A cover ring for the outside of a robot joint, where fitters need to reach the screws behind it.

- Datum: the face of the neighbouring link, z = 0.
- Housing: 116 mm across from z = 8.5 upward, and 114.4 mm from z = 7.7 to 8.5.
- Under it lies a slit plastic slide ring that must be kept shut: 114.4 mm across from z = 4 to 7.5, with a 115.6 mm shoulder below z = 4.
- The ring bridges the joint between the two. It goes on and off by hand, over the 116 mm housing, without tools.
- It turns with the housing. A lip seal deeper inside does the real sealing.
- Oil mist, dust, people's hands.
- 9,000 a year.

The ring must stretch over the housing, settle between two shoulders and bear oil. That points to nitrile rubber, compression moulded as a plain band with no lip to fit the wrong way round.

The shoulders stand 4.5 mm apart, so the band is 4.5 mm wide and can't creep along the axis. It covers the 0.2 mm slit between slide ring and housing.

Its free bore is 113.5 mm on a 114.4 mm seat, a stretch of 0.8 %. This holds the slide ring shut with a light grip. Passing the 116 mm housing takes only 2.2 %, which fingers manage.

At 1.4 mm thick it stands about 0.6 mm proud of the housing, so a fitter can get hold of it and roll it back.

CAD program (build123d, mm):

```python
"""Large flat ring."""

import math
from dataclasses import dataclass
from build123d import *

@dataclass
class Size:
    """One size of joint module. Its z runs from the output face to the cap, and its port looks along +x."""
    name: str
    r: float  # barrel and port
    axis_z: float  # the port's axis
    port_x: float  # the port's face
    rim_z: float  # the slanted rim, on the axis
    rim_slant: float
    cap_z: float  # the crown, on the axis
    cap_slant: float
    cap_taper: float
    cap_crown: float
    cap_screws: dict  # angle: length
    wall: float
    screw: int  # thread of the gear, flange and port screws
    bolt_r: float
    bolt_angles: tuple  # hexagon screws in keyholes
    port_angles: tuple
    twist: float  # from a keyhole's eye to its end
    dowel: tuple  # diameter, length
    dowel_angles: tuple
    pilot_r: float
    flange_t: float
    band_z: float  # upper edge of the flat ring
    gear_r: float
    gear_z: float  # face of the circular spline
    gear_length: float
    gear_bolt_r: float
    gear_bolts: int
    gear_screw: int
    race_t: float
    brim_t: float
    mesh_r: float
    spline_r: float
    spline_t: float
    spline_bolt_r: float
    spline_bolts: int
    spline_screw: int
    adapter_t: float
    stator_r: float
    stator_length: float
    stack: float
    rotor_r: float
    rotor_seat_r: float
    cam_seat_r: float
    shaft_seal: tuple  # bore, outside, width
    front_seal: tuple
    motor_bearing: tuple
    axle_bearing: tuple
    axle_r: float
    axle_bore_r: float
    hub_r: float  # the brake star's seat
    disc_spring: tuple  # bore, outside, thickness, free height
    star_r: float  # the star's ring and its linings
    circlip: tuple  # DIN 471: groove diameter, thickness
    cord: float  # the brim's O-ring
    pin_r: float  # the brake pin's distance from the axis
    plate_r: float
    post_r: float
    post_d: float
    board_r: float
    pitch: float  # of the power and motor plugs
    plug_length: float
    motor_y: float  # the motor plug's place
    lead_window: tuple  # in the bulkhead: radius, length, width
    clamp_w: float
    wire: float

    def __post_init__(self):
        self.cap_screw_r = self.r - 4.5
        self.inside_r = self.r - self.wall
        self.nose_r = self.r - BAND_GROOVE
        self.nose_z = self.flange_t + SPANNER_GAP  # the housing's end
        self.flange_r = self.nose_r - SLIDE_LIP_T - 0.1
        self.seal_r = self.gear_r + SEAL_SHOULDER
        self.seal_end = self.band_z + OUTPUT_SEAL_W
        self.brim_z = self.gear_z + self.gear_length
        self.race_z = self.brim_z - self.brim_t - self.race_t
        self.shoulder_z = self.brim_z + self.adapter_t
        self.gear_thread = self.race_z + self.gear_screw - self.shoulder_z + THREAD_SPARE
        self.spline_thread_end = WEB_Z + self.spline_screw + THREAD_SPARE
        self.moat_z = self.shoulder_z + self.gear_thread + self.screw
        self.pot_r = self.stator_r + self.wall
        self.stator_z = self.shoulder_z + 1.5
        self.stack_z = self.stator_z + (self.stator_length - self.stack) / 2
        self.stack_end = self.stack_z + self.stack
        self.bulkhead_z = self.stator_z + self.stator_length + 1.5
        self.deck_z = self.bulkhead_z + BULKHEAD_T
        self.front_z = self.gear_z - self.motor_bearing[2]
        self.front_seal_z = self.front_z - RUNNING_GAP - self.front_seal[2]
        self.washer_z = self.bulkhead_z + self.motor_bearing[2]
        self.boss_r = self.disc_r = self.star_r + 1
        self.boss_z = self.washer_z + 2.5
        self.collar_z = self.boss_z + 1.5  # top of the brake hub's collar and of the brake pin's bush
        self.star_z = self.collar_z + LINING_T
        self.thrust_z = self.star_z + STAR_T + LINING_T
        self.hub_bore_r = self.motor_bearing[0] / 2 - 0.5
        self.clip_z = self.thrust_z + THRUST_T + self.disc_spring[2] + FITTED_CONE
        self.disc_z = self.star_z + 6.2
        self.solenoid_r = self.pin_r + ROD_OFFSET
        self.plate_z = self.disc_z + DISC_T + READER_GAP + READER_H
        self.shaft_end = self.plate_z - RUNNING_GAP
        self.board_z = self.plate_z + PLATE_T + BOARD_SEAT
        self.board_top = self.board_z + BOARD_T
        self.board_screw_r = self.plate_r - BOARD_SEAT_D / 2 - LEAD
        self.axle_end = self.board_top + MAGNET_H
        self.magnet_r = self.axle_bearing[0] / 2 + SET_SCREW_L  # board and plate lift off over it
        self.lane = 1.3 * self.wire  # from wire to wire
        self.bend = BEND * self.wire
        self.motor_lead = self.wire - 0.4
        self.drop_x = (self.pot_r + self.inside_r) / 2 - 0.25  # where wires pass the board
        self.motor_angle = math.degrees(math.asin(self.motor_y / self.drop_x))


LEAD = 0.5  # lead-in chamfer
RUNNING_GAP = 0.5
THREAD_SPARE = 1.5
WEB_Z = -1
BULKHEAD_T = 4.5
SPANNER_GAP = 4.7  # between flange and housing, for the washer and an open spanner 4 thick
OUTPUT_SEAL_W = 8
SEAL_SHOULDER = 1
STAR_T = 1.5
LINING_T = 0.5
THRUST_T = 0.8
FITTED_CONE = 0.3
DISC_T = 1
READER_GAP = 0.8
READER_H = 2.5
MAGNET_H = 3
SET_SCREW_L = 2.5
PLATE_T = 6
BOARD_T = 1.6
BOARD_SEAT = 0.5
BOARD_SEAT_D = 6
ROD_OFFSET = 1.6
BEND = 3.1
BAND_W = 4.5
BAND_T = 1.4
BAND_GROOVE = 0.8
STRETCH = 0.45
SLIDE_LIP_T = 0.6
LARGE = Size(
    "Large", r=58, axis_z=66.85, port_x=69, rim_z=103.5, rim_slant=22,
    cap_z=130, cap_slant=8, cap_taper=2.8, cap_crown=3, cap_screws={45: 16, 135: 35, 225: 35, 315: 16},
    wall=3.5, screw=4, bolt_r=51, bolt_angles=tuple(a for a in range(0, 360, 30) if a % 180),
    port_angles=tuple(range(0, 360, 30)), twist=10, dowel=(5, 10), dowel_angles=(15, 195), pilot_r=45, flange_t=3, band_z=8.5,
    gear_r=55, gear_z=15, gear_length=34, gear_bolt_r=51, gear_bolts=12, gear_screw=35, race_t=16, brim_t=3,
    mesh_r=32, spline_r=42.5, spline_t=12, spline_bolt_r=38.5, spline_bolts=16, spline_screw=35, adapter_t=4,
    stator_r=42.5, stator_length=23, stack=17, rotor_r=30, rotor_seat_r=16, cam_seat_r=14,
    shaft_seal=(30, 37, 4), front_seal=(24, 32, 4), motor_bearing=(25, 37, 7), axle_bearing=(17, 26, 5), axle_r=10, axle_bore_r=7,
    hub_r=15, disc_spring=(30.5, 46.5, 0.6, 1.5), star_r=21, circlip=(28.6, 1.5),
    cord=1.5, pin_r=27.5, plate_r=44, post_r=37, post_d=12, board_r=46,
    pitch=5, plug_length=20, motor_y=-22.5, lead_window=(35, 22, 10), clamp_w=27, wire=2.2)


def half_section(*corners):
    """The section of a round piece on XZ. A corner is (r, z), (r, z, chamfer) or (r, z, 0, radius)."""
    with BuildSketch(Plane.XZ) as section:
        with BuildLine():
            Polyline([c[:2] for c in corners], close=True)
        make_face()
        for r, z, *edge in corners:
            if edge:
                vertex = section.vertices().sort_by_distance((r, z, 0))[0]
                chamfer(vertex, edge[0]) if edge[0] else fillet(vertex, edge[1])
    return section.sketch


def ring_section(inner, outer, low, high):
    return half_section((inner, low), (outer, low), (outer, high), (inner, high))


def flat_ring_section(m):
    """At its free size; it is stretched onto the housing's nose and the slide ring's lip."""
    bore = m.nose_r - STRETCH
    return ring_section(bore, bore + BAND_T, m.band_z - BAND_W, m.band_z)


section = flat_ring_section(LARGE)

with BuildPart() as piece:
    revolve(section, Axis.Z)

result = piece.part
```
